This part guides the pull rod of a spring balancer where it leaves the can. The rod is Ø45 with 20 µm of hard chrome on top. It slides about 260 mm at up to 0.32 m/s, many times an hour for sixteen hours a day, and only weights press it sideways, less than 500 N. The can's steel end plate has a Ø55 bore, 20.5 mm deep from its outer face. Inside the plate lies a coil spring with a free Ø102 down its middle. Outside, the rod's end fitting comes as near as 34 mm to the plate. The place is dusty and greased only when the can is opened. One per robot, 150 a year.

Bronze against hard chrome puts up with scant grease, so I turn the bush from hollow phosphor bronze bar.

The plate offers only 20.5 mm, which is short for a Ø45 rod. The free middle of the spring lets the bush go on inward, to 45 mm below the plate's outer face. With the 7 mm of flange under the wiper, and less the chamfers and two grease grooves, it guides the rod over 44 mm. Pressing it in narrows the bore only within the plate, so the load may rest on those 20.5 mm alone, but 500 N / (45 × 20.5) is still just 0.5 MPa.

It is pressed in at Ø55.06. That squeezes the bore, and the chrome makes the rod 0.04 mm thicker, so I bore it to 45.16 to keep about 0.07 mm of running play. A Ø72 flange, 14 mm thick, stops the bush on the outside of the plate, well short of the rod's end fitting. Chamfers of 1 mm at both ends of the bore lead the rod in.

A plain bore would have nothing to keep dust out and nowhere to store grease, so it would wear early. The flange is thick enough for a Ø55 recess, 7 mm deep, in its outer end, which takes a 45 × 55 × 7/10 rod wiper. The wiper is pressed in with its lip outward, before the rod's end fitting goes on; a 0.5 mm chamfer leads it in. Two ring grooves in the bore, 3 mm wide and 1 mm deep, are packed with grease before the bush goes over the rod. They lie inward of the plate, so they take nothing from the 20.5 mm that may carry the load alone. The wiper's lip ends 17 mm from the plate, still 17 mm short of the rod's end fitting.

The model, in CadQuery:

```python
"""Rod bush."""

import cadquery as cq

PULL_ROD = 45
BUSH_D = 55
BUSH_L = 45

BUSH_BORE = PULL_ROD + 0.16
BUSH_FLANGE_T = 14
WIPER_D, WIPER_T = 55, 7  # seat of the rod wiper, 45 x 55 x 7/10
GREASE_GROOVES = (-27, -36)  # outer flanks of two ring grooves, 3 wide and 1 deep, inward of the plate


def make_rod_bush():
    # sleeve below z = 0, flange above it, bored through with the wiper seat on top
    bush = (
        cq.Workplane("XY")
        .circle((BUSH_D + 0.06) / 2)
        .extrude(-BUSH_L)
        .union(cq.Workplane("XY").circle(72 / 2).extrude(BUSH_FLANGE_T))
        .faces(">Z")
        .workplane(origin=(0, 0, 0))
        .cboreHole(BUSH_BORE, WIPER_D, WIPER_T)
    )

    # both ends of the sleeve, the flange rim, the wiper seat's mouth and the bore's upper end
    bush = bush.faces("<Z").edges().chamfer(1)
    bush = bush.faces(">Z").edges(cq.selectors.RadiusNthSelector(-1)).chamfer(1)
    bush = bush.faces(">Z").edges(cq.selectors.RadiusNthSelector(0)).chamfer(0.5)
    bush = bush.edges(cq.selectors.RadiusNthSelector(0)).edges(">Z").chamfer(1)

    for z in GREASE_GROOVES:
        bush = bush.cut(cq.Workplane("XY", origin=(0, 0, z)).circle(BUSH_BORE / 2 + 1).extrude(-3))
    return bush


result = make_rod_bush()
```
